Behind the floating plastic front bumper of a small driverless vehicle, one structural member must link the shell's rubber buffers to the frame. The datum is the centre of the frame brackets' end plane.
- Brackets: two channels, 110 high and 42 wide, outer faces at ±95.
- Buffers: four, 20 mm across with M6 studs, at ±150. They seat 22.8 ahead of the datum, 132.3 above and 59.9 below it. The upper and lower seats converge forward, 3° each.
- Units on its front, with M6 screws: radar at ±64 and receiver at 111 and 199 to the left, all 10 above; bumper switch at ±179, 67 above.
- A lead passes 96 above, in a grommet for a 25 mm hole.
- Load: 500 N on any buffer.
- Room: 60 deep and 480 wide.
- Wet, 200 a year.

The buffers sit above and below, and the electrical units face forward, so a channel that opens forward gives every one of them a face. I cut it from 2 mm S355MC, fold it twice and powder coat it. It is 430 wide, which covers the outermost screw at 199 mm.

The web is about 194 high. Both flanges lean inward by 3°, so the buffers stand square to the shell; on parallel flanges they would be fitted with a twist. The flanges are 42 deep and end about 9 mm beyond each buffer's edge.

All M6 points are 8.7 mm holes for clinch nuts, since the shell later hides the inside. Such nuts bite only into sheet softer than themselves, so I order the S355MC at HRB 80 at most. A buffer is only 55 mm outboard of its bracket, so 500 N makes 28 N m, little for the section as a whole, but plain 2 mm DC01 would be too weak in two places. The brackets are welded to the back of the web.

Pushed back, an upper buffer would bend a plain web from 77 mm above the bracket: 39 N m, over some 200 mm of width, is about 290 MPa. So a 3 mm rib of S355MC, 103 high and 16 deep, is welded to the back of the web at each bracket. It laps 30 mm down the bracket's outer face, as the folded corner above is too round to stand on, and is welded to it all round, which keeps water out of the joint. The upper flange passes the push on to the ribs. The nearer one takes about 640 N, which makes 49 N m at the bracket's top; with 30 mm of web it has a section modulus of about 246 mm3, so it sees about 200 MPa. With the ribs the beam is 58 deep, within its room of 60.

Pressed square, any buffer bends its flange from 19 mm beyond the fold: 9.3 N m, over some 57 mm, is about 245 MPa. DC01 may yield at 140 MPa, but S355MC holds to at least 355 MPa, so the beam bears the 500 N.

CAD program (build123d, mm):

```python
"""Bumper beam. x points forward, y left and z up; the brief's datum lies at (978, 0, 240)."""

import math
from functools import cache
from build123d import *

GROMMET_HOLE = 25
REAR_BUMPER_X = -980
BUMPER_T = 2  # S355MC here: DC01 would yield under a buffer
BRACKET_Y = 95  # the frame brackets' outer faces
RIB_T, RIB_DEPTH, RIB_Z = 3, 16, (265, 368)  # each rib laps 30 down its bracket's outer face
NOSE_WALL = 3.5
NOSE_DRAFT = 3
NOSE_TOP, NOSE_BOTTOM = (1035, 394), (1047, 159)
NOSE_CREASE = ((215, 340), (247, 190))  # y, z: where the front meets each corner facet
NOSE_SCREWS_X, NOSE_SCREWS_Y, BEAM_HALF_W = 1002, 150, 215
BUFFER_H = 20
BUMPER_UNITS = {  # size, and places (end, y, z): behind the front bumper's plastic, and on the rear bumper's back
    "Radar": ((110, 70, 26), [(1, 0, 250), (-1, 0, 310)]),
    "Radio receiver": ((70, 56, 24), [(1, 155, 250)]),
    "Bumper switch": ((340, 22, 85), [(1, 0, 307)]),
    "Contact edge": ((660, 40, 40), [(-1, 0, 200)]),
}
BUMPER_LEAD_Z = {1: NOSE_CREASE[0][1] - 4, -1: 242}  # their grommets
CLINCH_HOLE = 8.7  # for M6


def folded(points, t, plane=Plane.XY, r=None):
    """Section of a folded sheet: one face follows the points, the metal lies to their left, bends have the inside radius r (t if left out)."""
    r, path = r or t, [Vector(p) for p in points]
    ways = [(b - a).normalized() for a, b in zip(path, path[1:])]
    left = [Vector(-w.Y, w.X) for w in ways]
    with BuildSketch(plane) as sketch:
        with BuildLine():
            for off in (0, t):
                here = path[0] + left[0] * off
                for k, corner in enumerate(path[1:-1]):
                    turn = math.atan2(ways[k].cross(ways[k + 1]).Z, ways[k].dot(ways[k + 1]))
                    back = (r + t * (turn > 0)) * math.tan(abs(turn) / 2)
                    start, end = corner - ways[k] * back + left[k] * off, corner + ways[k + 1] * back + left[k + 1] * off
                    Line(here, start)
                    TangentArc(start, end, tangent=ways[k])
                    here = end
                Line(here, path[-1] + left[-1] * off)
            Line(path[0], path[0] + left[0] * t)
            Line(path[-1], path[-1] + left[-1] * t)
        make_face()
    return sketch.sketch


def discs(points, d, plane=Plane.XY):
    with BuildSketch(plane) as sketch:
        with Locations(*points):
            Circle(d / 2)
    return sketch.sketch


def at(origin, z=(0, 0, 1), x=None):
    """The place whose own z (and x) point that way."""
    return Plane(origin, x_dir=x or ((0, 1, 0) if abs(z[0]) > 0.9 else (1, 0, 0)), z_dir=z).location


def bumper_unit_feet(name):
    return [(a * (BUMPER_UNITS[name][0][0] / 2 + 9), 0) for a in (-1, 1)]


def bumper_nuts(e):
    """(y, z) of the screws of all units at one end."""
    return [(y + dy, z) for name, (_, spots) in BUMPER_UNITS.items() for end, y, z in spots if end == e for dy, _ in bumper_unit_feet(name)]


def facet(*points):
    """The plane through three points of the front bumper, facing out."""
    a, b, c = map(Vector, points)
    normal = (b - a).cross(c - a)
    return Plane(a, z_dir=normal if normal.dot(a - Vector(960, 0, 280)) > 0 else -normal)


def across(a, b):
    return facet((a[0], 0, a[1]), (b[0], 0, b[1]), (a[0], 100, a[1]))


NOSE_RISE = 100 * math.tan(math.radians(NOSE_DRAFT))
NOSE_LID, NOSE_SOLE = across(NOSE_TOP, (NOSE_TOP[0] - 100, NOSE_TOP[1] + NOSE_RISE)), across(NOSE_BOTTOM, (NOSE_BOTTOM[0] - 100, NOSE_BOTTOM[1] - NOSE_RISE))
NOSE_SCREWS = [at(face.origin + face.z_dir.cross(Vector(0, way, 0)) * (face.origin.X - NOSE_SCREWS_X) + Vector(0, a * NOSE_SCREWS_Y, 0), tuple(face.z_dir), (0, 1, 0))
               for face, way in ((NOSE_LID, 1), (NOSE_SOLE, -1)) for a in (-1, 1)]
BUFFER_SEATS = [spot * Pos(0, 0, -NOSE_WALL - BUFFER_H) for spot in NOSE_SCREWS]


@cache
def make_bumper_beam():
    """The steel channel inside the front bumper."""
    back, front = -REAR_BUMPER_X - BUMPER_T, NOSE_SCREWS_X + 18
    under = lambda face, x: (x, face.origin.Z - (NOSE_WALL + BUFFER_H + face.z_dir.X * (x - face.origin.X)) / face.z_dir.Z)
    with BuildPart() as beam:
        extrude(folded([under(NOSE_LID, front), under(NOSE_LID, back), under(NOSE_SOLE, back), under(NOSE_SOLE, front)], BUMPER_T, Plane.XZ), amount=BEAM_HALF_W, both=True)
        with Locations(*[(back, a * (BRACKET_Y + RIB_T / 2), sum(RIB_Z) / 2) for a in (-1, 1)]):  # ribs, welded to the web's back
            Box(RIB_DEPTH, RIB_T, RIB_Z[1] - RIB_Z[0], align=(Align.MAX, Align.CENTER, Align.CENTER))
        with Locations(*BUFFER_SEATS):
            Cylinder(CLINCH_HOLE / 2, 4 * BUMPER_T, mode=Mode.SUBTRACT)
        extrude(discs([(0, BUMPER_LEAD_Z[1])], GROMMET_HOLE, Plane.YZ.offset(back)), amount=BUMPER_T, mode=Mode.SUBTRACT)
        extrude(discs(bumper_nuts(1), CLINCH_HOLE, Plane.YZ.offset(back)), amount=BUMPER_T, mode=Mode.SUBTRACT)
    return beam.part


result = make_bumper_beam()
```
